The key of a tool cabinet turns at the front, but the lock bars it works hang at the back; this piece carries the quarter turn between them, 2,000 a year. Measured back from the cabinet's front face along the lock's axis, the cylinder's driver has a slot 12.4 x 3 mm from 23.4 to 36 mm, level when unlocked; a 6.6 mm bearing hole lies at 446 mm and the back panel at 457.6 mm. At 414 mm a 1.7 kg link hangs by a window edge and must be held 12 mm higher when unlocked than when locked, while stiffeners under the top hang to 9.8 mm above the axis as far back as 365 mm, and behind them there is 24.8 mm.

The torque is small: 17 N x 12 mm = 0.2 Nm. A bent rod does the job in one piece. I take 6 mm S355, which runs in the 6.6 mm bearing and twists only about half a degree over 400 mm.

The front end is flattened to 2.4 x 11.8 mm over 18 mm, and 12 mm of that sits in the driver's slot. Near the back the rod has a U-shaped crank with a throw of 12 mm, at right angles to the flat, so it stands straight up when unlocked and the weight then has no lever to turn it.

The crank's ramps rise at 40 degrees and start at about 390 mm, behind the stiffeners. All bends have one radius, 9 mm on the centre line, with about two diameters straight between them for the wire bender's grip. The tail ends 2 mm before the back panel. The rod is zinc plated.

CAD program (FreeCAD, mm):

```python
"""Crank rod, drawn unlocked. Y runs back along the lock's axis from mid-depth, 230 mm behind the cabinet's front face; up in the cabinet is -X here."""

from math import radians, sin, tan
import FreeCAD as App
import Part
from FreeCAD import Vector

T = 1.2  # sheet of the cabinet's body
DEPTH = 460
FRONT, BACK = -DEPTH / 2, DEPTH / 2 - 2 * T  # outer face of the frame, inner face of the back
LOCK_L = 20
ROD_D, ROD_R, ROD_FLAT, THROW, RAMP, PIN_L = 6, 9, 18, 12, 40, 20
ROD_START, ROD_END, PIN_Y = FRONT + LOCK_L + 4, BACK - 2, 184
RAMP_L = THROW / tan(radians(RAMP))

near, far, neck = PIN_Y - PIN_L / 2, PIN_Y + PIN_L / 2, ROD_START + ROD_FLAT + 1.2 * ROD_D
points = [
    Vector(0, neck, 0),
    Vector(0, near - RAMP_L, 0),
    Vector(-THROW, near, 0),
    Vector(-THROW, far, 0),
    Vector(0, far + RAMP_L, 0),
    Vector(0, ROD_END, 0),
]
edges = []
start = points[0]
for before, corner, after in zip(points, points[1:], points[2:]):
    u = (before - corner).normalize()
    v = (after - corner).normalize()
    half = u.getAngle(v) / 2
    bend_start = corner + u * (ROD_R / tan(half))
    bend_mid = corner + (u + v).normalize() * (ROD_R / sin(half) - ROD_R)
    bend_end = corner + v * (ROD_R / tan(half))
    edges.append(Part.LineSegment(start, bend_start).toShape())
    edges.append(Part.Arc(bend_start, bend_mid, bend_end).toShape())
    start = bend_end
edges.append(Part.LineSegment(start, points[-1]).toShape())
path = Part.Wire(edges)

rod_section = Part.Wire(Part.makeCircle(ROD_D / 2))
rod_section.Placement = App.Placement(Vector(0, neck, 0), App.Rotation(Vector(1, 0, 0), 90))
stock = path.makePipeShell([rod_section], True, False)

x, y, z = 0.4 * ROD_D / 2, ROD_START + ROD_FLAT, 1.96 * ROD_D / 2
flat_end = Part.makePolygon(
    [Vector(-x, y, -z), Vector(x, y, -z), Vector(x, y, z), Vector(-x, y, z), Vector(-x, y, -z)]
)
blade = Part.Face(flat_end).extrude(Vector(0, -ROD_FLAT, 0))  # the flat that the lock drives
transition = Part.makeLoft([flat_end, rod_section], True)

result = stock.fuse([transition, blade]).removeSplitter()
Part.show(result)
```
